A cylindrical housing, 400 mm across and 135 kg at most, lies in a 401 mm opening in a frame. The opening and a saddle further in carry its weight. Your part keeps it from sliding along its axis, and comes out with it for service on a ship's deck.

From the housing's axis: its flat end cap has four tapped M12 holes on a 240 mm circle at 45°. The frame, 20 mm aluminium plate, has four tapped M12 holes at 40 mm to either side and 222 mm above and below. Cap and frame lie flush. Foam over them leaves a pocket 230 mm wide, 500 mm high and 24 mm deep.

Allow 2 g along the axis, which is 2.65 kN. The place is flooded with sea water. Quantity: 16 a year.

Cap and frame are flush, so a flat bar across the opening joins them with no bends or spacers. I cut it by laser from 20 mm 6061-T6, the frames' own plate, then drill it in a jig and anodise it.

It is 490 mm high. Over the cap's screws it is 220 mm wide, and it tapers to 130 mm at the ends, where only two screws sit side by side. Corners are rounded 20 mm. All eight screws are countersunk, so nothing stands up into the foam, and 4 mm of the pocket stays free.

At 2 g each end takes 1.33 kN, 137 mm from the cap's screws: 182 N m. Less the two countersinks, 165 mm of width is left, which gives 17 MPa, far below what 6061-T6 bears. With the four outer screws out, strap and housing draw out together.

The model, in build123d:

```python
"""Housing strap.

The housing's axis is z, and y is up. The strap lies on cap and frame at z = 0, and is countersunk from z = 20.
Points named (y, z) below are (across, up), and become the model's x and y.
"""

import math
from typing import NamedTuple
from build123d import *

class Drilled(NamedTuple):
    """A hole: its mouth, its way in, diameter and depth; thread: tapped length; sink: countersink; spot: (diameter, depth) of a counterbore."""

    at: tuple
    along: tuple
    d: float
    depth: float
    thread: float = 0
    sink: float = 0
    spot: tuple = ()
    reamed: bool = False


def polar(r, angle):
    return r * math.cos(math.radians(angle)), r * math.sin(math.radians(angle))


def spaced(count, first=0):
    return [first + 360 * k / count for k in range(count)]


def on_face(points, z, way, d, depth, **more):
    return [Drilled((*p, z), (0, 0, way), d, depth, **more) for p in points]


DOWN = -1
PORT = 15.875  # 5/8-18 UNF, not used on this part
PITCH = {3: 0.5, 4: 0.7, 6: 1, 8: 1.25, 10: 1.5, 12: 1.75, 16: 2, 20: 2.5, 30: 1.5, PORT: 1.411}
CLEAR = {3: 3.4, 4: 4.5, 6: 6.6, 8: 9, 10: 11, 12: 13.5, 16: 17.5, 20: 22}
SUNK = 0.3  # countersunk heads lie this far below the face
SINK = {d: 2.24 * d + 2 * SUNK for d in (6, 8, 10, 12)}
PLATE = 20  # the strap's thickness, the same as the frame's, and the radius of its corners
SLOT_R = 430
SLOT_ANGLES = spaced(6, 30)
SLOTS = [(0, 0)] + [polar(SLOT_R, a) for a in SLOT_ANGLES]
CENTRE, HIGH_PORT, TOP, HIGH_STARBOARD, LOW_STARBOARD, KEEL, LOW_PORT = SLOTS
BASE_CIRCLE = (120, spaced(4, 45))
STRAP, STRAP_POINTS = [(110, 100), (65, 245)], [(y, z) for y in (-40, 40) for z in (-222, 222)]


def base_points(slots):
    return [(y + p, z + q) for y, z in slots for p, q in (polar(BASE_CIRCLE[0], a) for a in BASE_CIRCLE[1])]


STRAP_BASES, STRAP_ENDS = (on_face(points, PLATE, DOWN, CLEAR[12], 25, sink=SINK[12]) for points in (base_points([CENTRE]), STRAP_POINTS))


def tap_drill(d):
    return round((d - PITCH[d]) * 10 + 0.01) / 10


def drill(holes):
    """Cuts holes into the piece in hand, each with its drill's point."""
    tools = []
    for h in holes:
        r = h.d / 2
        core = tap_drill(h.d) / 2 if h.thread else r
        mouth = [(h.spot[0] / 2, -1), (h.spot[0] / 2, h.spot[1]), (r, h.spot[1])] if h.spot else [(h.sink / 2 + 1, -1), (r, h.sink / 2 - r)] if h.sink else [(r, -1)]
        line = [(0, -1), *mouth, *([(r, h.thread), (core, h.thread)] if h.thread else []), (core, h.depth), (0, h.depth + 0.6 * core)]
        tools.append(Plane(h.at, z_dir=h.along) * Solid.revolve(Face(Wire.make_polygon([(x, 0, z) for x, z in line])), 360, Axis.Z))
    add(tools, mode=Mode.SUBTRACT)


def housing_strap_outline():
    side = [*((y, -z) for y, z in STRAP[::-1]), *STRAP]
    with BuildSketch() as strap:
        Polygon(*side, *((-y, -z) for y, z in side), align=None)
        fillet(strap.vertices(), PLATE)
    return strap.sketch


outline = housing_strap_outline()
holes = STRAP_BASES + STRAP_ENDS

with BuildPart() as frame:
    extrude(outline, PLATE, dir=(0, 0, 1))
    drill(holes)

result = frame.part
```
